In a spin coater, a loose plastic liner hangs in the bowl by its flange, free to shift 1.2 mm to any side, and this ring has to hold it down by weight alone and lift out by hand for washing in acetone. About the spindle's axis, the flange is flat out to 146 mm radius, and its inner edge is rounded 4 mm into a wall that starts at 134 mm radius and leans inward by 3°; the raised walls of the deck around it leave room out to 153 mm. The lid, 149 mm in radius, is set up to 23.2 mm above the ring (29.4 mm above the liner's flange), and its skirt, 126 mm in radius, 18 mm long and bevelled 0.5 mm, dips inside the ring, swings outward by 2.5 mm as the lid opens, and may leave no slot wider than 8 mm for fingers; 120 rings a year are needed.

The ring is a weight, a locating rim and half of a finger guard. I turn it from a slice of heavy aluminium tube, which wastes less than plate, and anodise it against resist and solvent.

Its flange is 298 mm across, like the lid, and 8 mm thick. With the spigot it weighs about 148 cm³ x 2.7 = 400 g, so it presses the liner down with 3.9 N and is still easy to lift.

The spigot is 266 mm across and reaches 8.8 mm down inside the liner. Because the wall leans in, the play there shrinks from 1 mm at the top to 0.5 mm at the foot, which centres the ring in the liner. The liner itself can shift 1.2 mm in the bowl, so the ring can sit 1.7 mm off the spindle's axis.

The bore is 261 mm, 4.5 mm clear of the skirt all round. The skirt's 2.5 mm swing leaves 2 mm for a ring that sits off centre, so the skirt clears the ring by 0.3 mm at worst. A bore of 260 mm would leave 1.5 mm, 0.2 mm too little, and the skirt could catch the ring.

The flange's thickness keeps the slot narrow. The brief's 23.2 mm goes with a flange of 6.2 mm, over which the slot could open to 8.4 mm on one side even with a bore of 260 mm, 0.4 mm too wide for fingers. With 8 mm, the lid stands at most 29.4 - 8 = 21.4 mm above the ring. With the ring 1.7 mm off, the bevels' nearest edges are then 6.2 mm apart sideways and 4.4 mm in height, a slot of 7.6 mm.

The part in OpenSCAD (millimetres):

```openscad
// Bowl ring. Weighs the liner down; the lid's skirt dips into its bore.

$fn = 360;

EDGE = 0.5;
FINE_EDGE = 0.3;
SHEET = 1.2;
DECK_Z = 287;
BOWL_TOP = DECK_Z + SHEET;
LINER_T = 1.6;
RING_Z = BOWL_TOP + LINER_T;
RING_TOP = 297.8;  // high enough to keep fingers out under the raised lid
RING_BORE_R = 130.5;  // clears the skirt's swing with the ring off centre
RING_SPIGOT_R = 133;
RING_SPIGOT_Z = 281;
LID_R = 149;

top = RING_TOP - RING_Z;
foot = RING_SPIGOT_Z - RING_Z;

// The outline (radius, height) of the ring, with its chamfered rims.
module half_section() {
    polygon([
        [LID_R - FINE_EDGE, 0],
        [LID_R, FINE_EDGE],
        [LID_R, top - EDGE],
        [LID_R - EDGE, top],
        [RING_BORE_R + EDGE, top],
        [RING_BORE_R, top - EDGE],
        [RING_BORE_R, foot + FINE_EDGE],
        [RING_BORE_R + FINE_EDGE, foot],
        [RING_SPIGOT_R - FINE_EDGE, foot],
        [RING_SPIGOT_R, foot + FINE_EDGE],
        [RING_SPIGOT_R, 0]
    ]);
}

rotate_extrude() half_section();
```
